- 200,000 a year: the last gear of the wheel, side brush and roller drives in a floor robot. In the wheels it also carries the robot.
- Datum: the gear's axis and the case's floor, z toward the lid, mm.
- Driven by a nylon pinion: 12 teeth, module 0.6, 20 degrees, shifted +0.35, 17.4 away, z 0.3 to 5.3. In the roller drive the pinion has 24 teeth and is 21 away.
- The next wheel, 28.4 across, turns 17.4 away at z 5.3 to 8.8.
- Bearing: bore 8, z -5.2 to -0.2; in the side brush a bush down to -8.2.
- Lid: blind bore 5.85, z 12 to 14.55.
- Output: a 5.7 square socket, z -8.6 to -15, held on by a 2.9 thread-forming screw from its far end.
- Worst load: 0.5 N m, and 41 N across the axis at z -14.1.

The centre distance gives the teeth: 2 x 17.4 / 0.6 - 12 = 46, and the same wheel suits the 24-tooth pinion at 21 mm. Acetal runs well on nylon, and moulding makes teeth, journal and square in one piece.

The next wheel's tips pass 3.2 mm from this axis. The upper stub is therefore only 5.8 mm thick at its root and 5.6 at the lid. The 7.96 mm journal has no draft where the ball bearing sits, and a 10 mm shoulder rests on the inner ring.

At 0.5 N m the 5.6 mm square sees 500 / (0.208 x 5.6³) = 14 MPa in torsion. The 41 N bends its root by 41 x 5.7 = 234 N mm, about 11 MPa with a corner uppermost. The stub takes 41 x 11.4 / 15.9 = 29 N in the lid, which bends its own root by 29 x 8.4 = 244 N mm, about 13 MPa. At 0.5 N m the teeth push with 500 / 13.8 = 36 N, which adds 12 N in the lid and makes about 18 MPa.

A 2.3 mm hole takes the screw, and a 2.2 mm hole from the other end keeps the hub's wall even. The gate sits in a 0.4 mm step on the stub's end, so its scar can't rub on the lid.

CAD program (build123d, mm):

```python
"""Output gear. Last gear of the wheels, the side brush and the roller, with its journal and driving square."""

import math
from build123d import *

DRAFT = 0.6
PILOT = 2.3
MODULE, SHIFT, BACKLASH = 0.6, 0.35, 0.1
WHEEL_N = 46
OUTPUT_W = (0.5, 4.8)
GATE_SINK = 0.4
CASE_H = 13.6
JOURNAL_D, JOURNAL_W, SQUARE, SQUARE_W, STUB_D = 7.96, -8.4, 5.6, -15, 5.6
BEARING_AT = -5.2


def polar(r, degrees, centre=(0, 0)):
    return centre[0] + r * math.cos(math.radians(degrees)), centre[1] + r * math.sin(math.radians(degrees))


def circles(d, *centres):
    with BuildSketch() as s:
        with Locations(*(centres or [(0, 0)])):
            Circle(d / 2)
    return s.sketch


def rect(x0, x1, y0, y1, r=0):
    with BuildSketch() as s:
        with Locations(((x0 + x1) / 2, (y0 + y1) / 2)):
            RectangleRounded(abs(x1 - x0), abs(y1 - y0), r) if r else Rectangle(abs(x1 - x0), abs(y1 - y0))
    return s.sketch


def square(side, r=0):
    return rect(-side / 2, side / 2, -side / 2, side / 2, r)


def teeth(n, pinion):
    """Involute teeth of 20 degrees. Pinions are shifted out and have a tooth on the x axis; wheels are shifted in and have a gap there."""
    shift, pressure = SHIFT if pinion else -SHIFT, math.radians(20)
    pitch = MODULE * n / 2
    base, tip, root = pitch * math.cos(pressure), pitch + MODULE * (1 + shift), pitch - MODULE * (1.25 - shift)
    involute = lambda a: math.tan(a) - a
    thick = MODULE * (math.pi / 2 + 2 * shift * math.tan(pressure)) - BACKLASH / 2
    half = lambda r: math.degrees(thick / (2 * pitch) + involute(pressure) - involute(math.acos(min(base / r, 1))))
    start = base if pinion and base > root else root
    edges = []
    for k in range(n):
        mid = (k + (0 if pinion else 0.5)) * 360 / n
        rise, fall = ([polar(r, mid + side * half(r)) for r in (root, start, (start + tip) / 2, tip)] for side in (-1, 1))
        edges += [Edge.make_line(*rise[:2])] if start > root else []
        edges += [Edge.make_three_point_arc(*rise[1:]), Edge.make_line(rise[3], fall[3]), Edge.make_three_point_arc(*fall[:0:-1])]
        edges += [Edge.make_line(fall[1], fall[0])] if start > root else []
        edges.append(Edge.make_line(fall[0], polar(root, mid + 360 / n - half(root))))
    return Sketch([Face(Wire(edges))])


def boss(sketch, z0, z1, taper=DRAFT, mode=Mode.ADD, on=Plane.XY, r=0):
    """Extrudes a sketch from z0 to z1; it narrows on the way by the draft. r rounds the edges at z1."""
    way = math.copysign(1, z1 - z0)
    solids = []
    for face in sketch.faces():
        with BuildPart() as feature:
            extrude(Pos(0, 0, z0) * face, abs(z1 - z0), dir=(0, 0, way))
            if taper:
                draft([f for f in feature.faces() if abs(f.normal_at().Z) < 0.5], Plane((0, 0, z0), z_dir=(0, 0, way)), taper)
            if r:
                fillet(feature.faces().sort_by(Axis.Z)[-1 if way > 0 else 0].edges(), r)
        solids.append(on.location * feature.part.solid())
    return add(solids, mode=mode)


def pocket(sketch, z0, z1, taper=DRAFT, on=Plane.XY, r=0):
    """Cuts from the mouth at z0 to the floor at z1, whose corners r rounds."""
    boss(sketch, z0, z1, taper, Mode.SUBTRACT, on, r)


def plate(sketch, z0, z1, mode=Mode.ADD, on=Plane.XY):
    return boss(sketch, z0, z1, 0, mode, on)


def pierce(sketch, z0, z1, on=Plane.XY):
    boss(sketch, z0, z1, 0, Mode.SUBTRACT, on)


end = CASE_H + 0.8
with BuildPart() as p:
    plate(teeth(WHEEL_N, False), *OUTPUT_W)
    pocket(circles(MODULE * WHEEL_N - 5.5) - circles(8), OUTPUT_W[1], OUTPUT_W[0] + 2.2)
    plate(circles(10), OUTPUT_W[0], -0.2)
    plate(circles(JOURNAL_D), -0.2, BEARING_AT)
    boss(circles(JOURNAL_D), BEARING_AT, JOURNAL_W)
    boss(square(SQUARE, 0.6), JOURNAL_W, SQUARE_W)
    boss(circles(STUB_D + 0.2), OUTPUT_W[1], end - 0.3)
    boss(circles(STUB_D), end - 0.3, end, 45)
    pocket(circles(PILOT), SQUARE_W, -3)
    pocket(circles(2.2), end, -1)
    pierce(rect(0.6, STUB_D, -STUB_D, STUB_D), end, end - GATE_SINK)

result = p.part
```
